Design the piston of a load-holding valve, 10,000 a year. Datum: its front end.

- It slides 1.75 back in a sleeve with an 8.0 bore, then a 9.5 bore from 21.0. Pilot pressure between the bores drives it. Glide rings 1.2 wide on 1 mm O-rings seal both diameters. A third, held in a sleeve groove between 3.5 and 4.8, seals the nose ahead of the gallery. The sleeve's end, at 32.5, stops it going forward.
- A poppet with a 120° cone shuts on its front end. Its 3.0 stem runs right through. Load pressure must act on 13 mm² of the piston outside the seat.
- Oil, 35 L/min, enters from a sleeve gallery between 6.2 and 11.2 and leaves through the seat.
- A check spring, 5.2 outside, starts at 17.5 round the stem. A collar on the stem must meet the piston's rear end at 35.8.
- The main spring, 12.5 outside and 7.5 inside, bears at 34.0 with up to 480 N. The nose carries 380 N.

The seat and sliding faces decide the material: 16MnCr5, turned, cross drilled, case hardened and ground to 7.97 and 9.47 mm. Relief grooves at both shoulders let the wheel run out.

To leave 13 mm² outside the seat on a 7.97 mm nose, the seat is 6.85 mm. It slopes 30° to the axis, steeper than the poppet's cone, so they seal on its outer edge.

Behind it a 6.2 mm throat leaves 23 mm² round the stem, with a wall of 0.9 mm. Four 3.5 mm side holes give 38 mm². About 6.7 mm² of metal remains between them, so 380 N makes 57 MPa.

A 3.4 mm bore passes the stem and vents the rear. A 5.5 mm pocket holds the check spring. The 12.7 mm flange takes the main spring, and a 7.1 mm spigot centres it and ends the collar's stroke.

The model, in CadQuery:

```python
"""Piston."""

from math import radians, tan
import cadquery as cq

EDGE = 0.2
DRILL_TIP = 0.5 / tan(radians(59))  # length of a drill's point for each mm of its diameter
SLIDE_PLAY = 0.03
GLIDE_GLAND_W, GLIDE_GLAND_DEPTH = 1.3, 1.05  # a glide ring 0.2 thick leaves 0.85 for its 1 mm O-ring: 15% squeeze
HEX_D = 25.0
BORE = 8.0
SLEEVE_L = 39.5
PILOT_BORE = 9.5
PISTON_AT, SEAT_D, THROAT_D, THROAT_L = 7.0, 6.85, 6.2, 10.0
NOSE_LEAD, NOSE_LEAD_L = 0.2, 0.8  # starts inside the bore of the glide ring held in the sleeve
SEAT_ANGLE = 30
SIDE_HOLES, SIDE_D, SIDE_Z = 4, 3.5, 8.0
MID_SEAL_Z, PILOT_STEP_Z, REAR_SEAL_Z = 13.5, 21.0, 24.0
GUIDE_D, POCKET_D, POCKET_Z = 3.4, 5.5, 17.5  # the play round the stem vents the spring room to the throat and so to the gallery
FLANGE_D, PISTON_FLANGE_W, SPIGOT_D, PISTON_SPIGOT_L = 12.7, 1.5, 7.1, 1.8
NECKING = 0.2
NECKING_W = 1.3
FLANGE_Z = SLEEVE_L - PISTON_AT
PISTON_L = FLANGE_Z + PISTON_FLANGE_W + PISTON_SPIGOT_L
PISTON_GLANDS = [(d - 2 * GLIDE_GLAND_DEPTH, z, GLIDE_GLAND_W) for d, z in ((BORE, MID_SEAL_Z), (PILOT_BORE, REAR_SEAL_Z))]
PISTON_NECKINGS = [(d - 2 * NECKING, z - NECKING_W, NECKING_W) for d, z in ((BORE, PILOT_STEP_Z), (PILOT_BORE, FLANGE_Z))]
PISTON_D, PISTON_REAR_D = BORE - SLIDE_PLAY, PILOT_BORE - SLIDE_PLAY
PISTON_FRONT = [(PISTON_D - 2 * NOSE_LEAD, 0), (PISTON_D, NOSE_LEAD_L), (PISTON_D, PILOT_STEP_Z), (PISTON_REAR_D, PILOT_STEP_Z),
                (PISTON_REAR_D, FLANGE_Z), (FLANGE_D, FLANGE_Z)]
PISTON_REAR = [(FLANGE_D, FLANGE_Z + PISTON_FLANGE_W), (SPIGOT_D, FLANGE_Z + PISTON_FLANGE_W),
               (SPIGOT_D, PISTON_L - EDGE), (SPIGOT_D - 2 * EDGE, PISTON_L)]
SEAT = [(SEAT_D, 0), (THROAT_D, (SEAT_D - THROAT_D) / 2 / tan(radians(SEAT_ANGLE)))]


def turned(points):
    """The solid turned from a list of (diameter, z), closed along the axis."""
    profile = [(0, points[0][1]), *[(d / 2, z) for d, z in points], (0, points[-1][1])]
    return cq.Workplane("XZ").polyline(profile).close().revolve(360, (0, 0, 0), (0, 1, 0))


def groove(floor_d, z, width, open_d=HEX_D):
    return cq.Workplane("XY", origin=(0, 0, z)).circle(open_d / 2).circle(floor_d / 2).extrude(width)


def drilled(d, depth):
    """A drilled hole from z = 0 up, with the drill's point."""
    return (
        cq.Workplane("XZ")
        .polyline([(0, 0), (d / 2, 0), (d / 2, depth), (0, depth + d * DRILL_TIP)])
        .close()
        .revolve(360, (0, 0, 0), (0, 1, 0))
    )


piston = turned(PISTON_FRONT + PISTON_REAR)
for gland in PISTON_GLANDS + PISTON_NECKINGS:
    piston = piston.cut(groove(*gland))
piston = piston.cut(drilled(THROAT_D, THROAT_L)).cut(turned(SEAT))

piston = (
    piston.faces(">Z")
    .workplane(origin=(0, 0, PISTON_L))
    .cboreHole(GUIDE_D, POCKET_D, PISTON_L - POCKET_Z)
)

side_hole = cq.Workplane("YZ", origin=(0, 0, SIDE_Z)).circle(SIDE_D / 2).extrude(BORE)
for i in range(SIDE_HOLES):
    piston = piston.cut(side_hole.rotate((0, 0, 0), (0, 0, 1), (i + 0.5) * 360 / SIDE_HOLES))

result = piston
```
